An 11 kg battery, 360 mm long and 158 mm wide, slides lengthwise into a mobile robot across a flat steel base plate. One of these parts stands along each long side, guides the battery in and keeps it from shifting when the robot brakes or climbs; the worst push is 60 N. The datum is the guiding face, 1 mm from the battery, at its middle and on the base plate. The plate has M5 threads at ±120 mm, 13 mm behind that face. Pumps stand 24 mm behind it, and the side frames leave 370 mm of length. The bay is dry in normal use, but a hose may leak. The robots take 2,000 a year.

A low fence is enough, because the battery's weight rests on the base plate and only 60 N pushes sideways. I make it from 2 mm mild steel, laser cut and bent, with powder coat in case a hose leaks.

The guiding wall is 340 mm long and reaches 30 mm above the plate. Two feet, each 70 mm wide, turn away from the battery, so no screw head lies in its path. They are 21 mm deep and stay 3 mm clear of the pumps. Each has one 5.5 mm hole over its thread.

If the push acts at the wall's upper edge, it bends the feet by 60 N × 28 mm = 1.7 N m. Over 140 mm of 2 mm sheet that gives about 18 MPa, so thicker steel would gain nothing. The wall's ends are rounded by 3 mm. The part is symmetrical, and the same piece turned round serves the other side.

The model, in CadQuery:

```python
"""Battery rail."""

import math
import cadquery as cq

SHEET = 2
LEG = 21
LEG_HOLE = 13
RAIL_SCREWS_X = (-120, 120)


def fold(x, length, t, leg):
    """A square bend of inner radius t. Its outer faces meet in a line through (x, 0, 0); the sheet runs down, then aft as far as leg."""
    outer = 2 * t * (1 - math.sqrt(0.5))
    inner = 2 * t - t * math.sqrt(0.5)
    return (
        cq.Workplane("YZ", origin=(x, 0, 0))
        .moveTo(0, 2 * t)
        .threePointArc((outer, outer), (2 * t, 0))
        .lineTo(leg, 0)
        .lineTo(leg, t)
        .lineTo(2 * t, t)
        .threePointArc((inner, inner), (t, 2 * t))
        .close()
        .extrude(length / 2, both=True)
    )


rail = (
    cq.Workplane("XZ")
    .center(0, (2 * SHEET + 30) / 2)
    .rect(340, 30 - 2 * SHEET)
    .extrude(-SHEET)
    .edges("|Y")
    .fillet(3)
)
for x in RAIL_SCREWS_X:
    rail = rail.union(fold(x, 70, SHEET, LEG))

holes = (
    cq.Workplane("XY")
    .pushPoints([(x, LEG_HOLE) for x in RAIL_SCREWS_X])
    .circle(5.5 / 2)
    .extrude(SHEET)
)
rail = rail.cut(holes)

result = rail
```
